The front of a small toy quadcopter has a round "eye": a lens in a bright frame. This part is the frame. 150,000 a year.

Datum: the flat wall it stands on, and the lens axis.
- The wall has two 1.9 mm holes, 7.4 mm left and right of the axis and at least 2 mm deep.
- The lens has a flange of 9 mm diameter, 1.1 mm thick, lying on the wall. Its 7.6 mm barrel reaches 5 mm forward. The frame must trap it.
- The opening round the frame ends 11 mm above the axis at the middle, 10 mm at 6 mm to either side and 7.2 mm at 11 mm. Below, it ends 13.1 mm from the axis at the middle and 9.9 mm at 9.3 mm to either side.
- It carries no load but knocks, in dry rooms.
- It shows the brand's red in high gloss, with no sink marks or visible fixings.

Gloss and freedom from sink marks settle most of this part. It is injection moulded in ABS, which takes lacquer well, and painted red with its pins masked. Seen from behind it is a hollow cap, with a side wall of 1 mm and a face 1.1 to 1.3 mm thick, so most of it hardly sinks under the gloss. The raised rim, 1.7 mm thick, is a spot to watch. Solid posts behind the two pins would leave two sink marks: they would be 2.4 mm thick behind a face of 1.2 mm, twice its thickness where a glossy face bears about 0.6 times. So each pin and its post are cored from behind with a 1 mm hole, 5.5 mm deep, up to the back of the face. That leaves a wall of 0.7 mm at the face, 0.6 times its thickness, and 0.4 mm in the pin. The bevel round the pin's tip is only 0.1 mm, since one of 0.3 mm would thin the wall there to 0.1 mm, which will not fill.

The outline is a circle of 12.3 mm radius. From 40° up it flattens to 10.8 mm above the axis, because the opening is lower there. The ring stands 5.2 mm deep, with a bevelled rim and a slightly dished face.

A collar round the 7.7 mm lens hole stops 1.1 mm short of the wall. That gap is the flange's thickness, so the lens is trapped without glue of its own. Two 1.8 mm pins, 2 mm long, enter the wall's holes. They are glued there, set the ring's angle and, cored as they are, leave nothing to see from the front.

CAD program (CadQuery, mm):

```python
"""Nose ring, laid on its back: the wall is z = 0, the lens axis is z and points forward, and y points up."""

from math import cos, radians, sin, tan
import cadquery as cq

INSIDE_RADIUS = 0.5
DRAFT = 1
FIT = 0.1
RING_RADIUS, RING_TOP, RING_DEPTH, RING_BEVEL, RING_FACE_RADIUS = 12.3, 10.8, 5.2, 1.4, 9.6
RING_DISH = (4.6, 4.8)  # height of the face at the lens and at the rim
RING_SHOULDER, LENS_BEVEL = 40, 0.5  # from this bearing up, the ring follows the upper edge of the opening
RING_PIN_D, RING_PIN_X, RING_PIN_LENGTH = 1.8, 7.4, 2
RING_PIN_BORE = 1  # cores each pin and its post up to the back of the face, which would sink over a solid post
LENS_D = 7.6
LENS_WALL = 1.1


def peg(d, tip, root, draft=DRAFT):
    """A round boss or core pin along z: d across at its tip, wider toward its root."""
    height = abs(root - tip)
    return cq.Solid.makeCone(
        d / 2, d / 2 + height * tan(radians(draft)), height, cq.Vector(0, 0, tip), cq.Vector(0, 0, root - tip)
    )


def turned(*points):
    """A body turned about z from the corners (radius, height) of its section."""
    return cq.Workplane("XZ").polyline(points).close().revolve(360, (0, 0), (0, 1))


def ring_outline(z, inset=0, radius=RING_RADIUS, top=RING_TOP):
    """Round below, and flattened between two shoulders under the upper edge of the opening."""
    r = radius - inset
    x, y = r * cos(radians(RING_SHOULDER)), r * sin(radians(RING_SHOULDER))
    outline = (
        cq.Workplane("XY", origin=(0, 0, z))
        .moveTo(x, y)
        .threePointArc((0, top - inset), (-x, y))
        .threePointArc((0, -r), (x, y))
        .wire()
    )
    return cq.Face.makeFromWires(outline.val()).clean().outerWire()


shoulder, floor, rim = RING_DEPTH - RING_BEVEL, RING_DISH[0] - LENS_WALL, RING_FACE_RADIUS + 0.7

outside = cq.Solid.makeLoft(
    [ring_outline(0), ring_outline(shoulder, 0.15), ring_outline(RING_DEPTH, 0, rim, rim)], True
)
dish = turned(
    (0, RING_DISH[0]),
    (LENS_D / 2, RING_DISH[0]),
    (RING_FACE_RADIUS - 0.3, RING_DISH[1]),
    (RING_FACE_RADIUS, RING_DEPTH),
    (0, RING_DEPTH),
)
inside = cq.Solid.makeLoft([ring_outline(0, 1), ring_outline(floor, 1.15)], True)

ring = (
    cq.Workplane(obj=outside)
    .cut(dish)
    .cut(inside)
    .edges()
    .filter(lambda e: abs(e.Center().z - floor) < 0.01)
    .fillet(INSIDE_RADIUS)
    .union(cq.Workplane(obj=peg(LENS_D + 2, LENS_WALL, floor + 0.5)))
    .cut(cq.Workplane(obj=peg(LENS_D + FIT, RING_DEPTH, 0)))
    .cut(cq.Workplane(obj=peg(LENS_D, RING_DISH[0] - LENS_BEVEL, RING_DEPTH, 45)))
)

post = cq.Workplane(obj=peg(RING_PIN_D + 0.5, 0, floor + 0.5))
pin = turned(
    (0, 0),
    (RING_PIN_D / 2, 0),
    (RING_PIN_D / 2, 0.1 - RING_PIN_LENGTH),
    (RING_PIN_D / 2 - 0.1, -RING_PIN_LENGTH),
    (0, -RING_PIN_LENGTH),
)
bore = cq.Workplane(obj=peg(RING_PIN_BORE, floor, -RING_PIN_LENGTH - 1, 0.25))
for x in (RING_PIN_X, -RING_PIN_X):
    ring = (
        ring.union(post.translate((x, 0, 0)))
        .union(pin.translate((x, 0, 0)))
        .cut(bore.translate((x, 0, 0)))
    )

result = ring
```
